The arm of a router's head is a hollow aluminium casting. Its left side has two openings, through which a motor and a belt are fitted. They need closing.

Coordinates in mm from the point where the tilting axis, which runs along y, crosses the upright axis that the arm turns on; y to the rear, z up:
- The flat side has corners at (-62, 270), (-62, 178), (62, 178), (120, 120), (120, -93), (160, -93), (250, -3) and (250, 270), rounded to about 11.
- Openings: y 28 to 220, z 188 to 257; and y 158 to 228, z 5 to 95.
- Walls at least 10 thick run behind the edge of this side, deep enough to thread.
- Fingers must be kept from the belt, and abrasive dust from the inside.
- The arm turns at up to 135° a second beside a 24,000 rpm spindle; nothing may rattle or snag.
- It comes off whenever the belt is serviced.
- 40 a year.

One flat sheet closes both openings, and following the arm's whole outline leaves no step to snag on. It also lets the screws sit over the casting's walls, where there is depth for thread.

The sheet is 5052-H32, 4 mm thick, laser-cut and powder-coated. It has no bends, so at 40 a year it needs no tool. At 4 mm it stays flat over the larger opening, 192 mm long, and adds only a little to the turning mass.

Ten 4.5 mm holes for M4 screws follow the walls. Most are 5 to 7 mm inside the edge; the two on the leg are 10 and 11 mm in. They surround both openings, so the sheet is held down on every side and can't drum. The corners have an 11 mm radius like the casting's.

The model, in build123d:

```python
"""Arm cover."""

from build123d import *

LEFT = (-1, 0, 0)


def span(size, middle=0):
    return middle - size / 2, middle + size / 2


CLEAR = {3: 3.4, 4: 4.5, 5: 5.5, 6: 6.6, 8: 9, 10: 11, 12: 13.5, 16: 17.5}
POCKET_R = 11
ARM_TOP = 270
ARM_FRONT = -62
ARM_BACK = 250
ARM_LEG = 120
ARM_CHIN = 178
ARM_LOW = -93
ARM_HEEL = 90
ARM_THROAT = 58
ARM_COVER = 4
ARM_SCREWS = [(-57, 222), (40, 263.5), (130, 263.5), (245, 240), (245, 130), (245, 20), (150, -82), (130, 85), (95, 152), (20, 183)]
CUT = Mode.SUBTRACT
ON_BASE = (Align.CENTER, Align.CENTER, Align.MIN)


def facing(point, way):
    return Plane(point, z_dir=way).location


def boss(points, way, d, length, mode=Mode.ADD):
    with Locations(*[facing(p, way) for p in points]):
        Cylinder(d / 2, length, align=ON_BASE, mode=mode)


def drill(points, way, d, depth):
    boss(points, way, d, depth, CUT)


def across(axis, at):
    """The sketch plane square to an axis; it is drawn in (y, z), (x, z) or (x, y)."""
    return {"x": Plane.YZ.offset(min(at)), "y": Plane.XZ.offset(-max(at)), "z": Plane.XY.offset(min(at))}[axis]


def prism(axis, at, outline, radius=0, mode=Mode.ADD):
    with BuildSketch(across(axis, at)) as shape:
        with BuildLine():
            Polyline(*outline, close=True)
        make_face()
        if radius:
            fillet(shape.vertices(), radius)
    extrude(shape.sketch, abs(at[1] - at[0]), dir=across(axis, at).z_dir, mode=mode)


def arm_outline(proud=0):
    leg = ARM_LEG - proud
    return [(ARM_FRONT, ARM_TOP), (ARM_FRONT, ARM_CHIN), (ARM_LEG - ARM_THROAT, ARM_CHIN), (leg, ARM_CHIN - ARM_THROAT + proud), (leg, ARM_LOW),
            (ARM_BACK - ARM_HEEL, ARM_LOW), (ARM_BACK, ARM_LOW + ARM_HEEL), (ARM_BACK, ARM_TOP)]


with BuildPart() as cover:
    prism("x", span(ARM_COVER), arm_outline(), POCKET_R)
    drill([(ARM_COVER / 2, y, z) for y, z in ARM_SCREWS], LEFT, CLEAR[4], ARM_COVER)

result = cover.part
```
